Twenty-four LEDs sit in a ring on a 49 mm round board, and this part has to blend them into one soft light and close the opening in front of them to IP54. Measured forward from the board's face, the surrounding reflector has a 61.6 mm bore up to a shoulder at 1.6 mm, then a 55.8 mm throat that widens to a funnel whose edge is at 13 mm. An O-ring of 58 mm bore and 2 mm cord seals in the larger bore. Behind, a 55 mm flat pad lies 0.8 mm back from the board's face and can serve as a stop. Screw heads 1.6 mm high reach 23.5 mm from the centre. The lamp may be laid on its face. Yearly need: 50,000.

Opal polycarbonate scatters the light and takes knocks, and a round part with no undercut moulds simply. The dome is 53.2 mm across with a 1.5 mm wall. Its inside rises to 9.5 mm above the board, which gives the points distance in which to blend and clears the screw heads. Its top is about 2 mm behind the funnel's edge, so it stays off the ground when the lamp lies face down.

Round its foot is a flange 58.4 mm across. That leaves a 1.6 mm radial gap for the 2 mm O-ring, a squeeze of 20% that does not depend on how the lamp is screwed together. A bevel on the flange's front edge leads into the O-ring. The flange stops on the reflector's shoulder in front and has 0.2 mm of play to the pad behind. A short spigot centres the dome in the throat with 0.25 mm clearance.

The model, in CadQuery:

```python
"""Diffuser. Z points forward; z = 0 lies 0.5 mm in front of the LED board's face."""

import math

import cadquery as cq

THROAT_R = 27.9
THROAT_Z = 1.6
DOME_R, DOME_TOP, DOME_WALL = 26.6, 10.5, 1.5
ORING_BORE, ORING_D, ORING_GAP = 58, 2, 1.6  # squeezed radially, between diffuser and reflector
ORING_R = (ORING_BORE + ORING_D) / 2
FLANGE_R = ORING_R - ORING_GAP / 2
FLANGE_Z = -1.1
SHOULDER_Z = 1.1

bore, spigot = DOME_R - DOME_WALL, THROAT_R - 0.25


def dome_mid(top, r, z):
    """Midpoint of the arc that leaves the axis level at top and ends at (r, z)."""
    a = math.atan2(top - z, r)
    radius = r / math.sin(2 * a)
    return radius * math.sin(a), top - radius * (1 - math.cos(a))


result = (
    cq.Workplane("XZ")
    .moveTo(0, DOME_TOP)
    .threePointArc(dome_mid(DOME_TOP, DOME_R, THROAT_Z), (DOME_R, THROAT_Z))
    .lineTo(spigot, THROAT_Z)
    .lineTo(spigot, SHOULDER_Z)
    .lineTo(FLANGE_R - 0.4, SHOULDER_Z)  # flange with a lead-in for the O-ring
    .lineTo(FLANGE_R, SHOULDER_Z - 0.6)
    .lineTo(FLANGE_R, FLANGE_Z)
    .lineTo(bore + 0.6, FLANGE_Z)
    .lineTo(bore, THROAT_Z - 0.8)
    .threePointArc(dome_mid(DOME_TOP - DOME_WALL, bore, THROAT_Z - 0.8), (0, DOME_TOP - DOME_WALL))
    .close()
    .revolve(360, (0, 0), (0, 1))
)
```
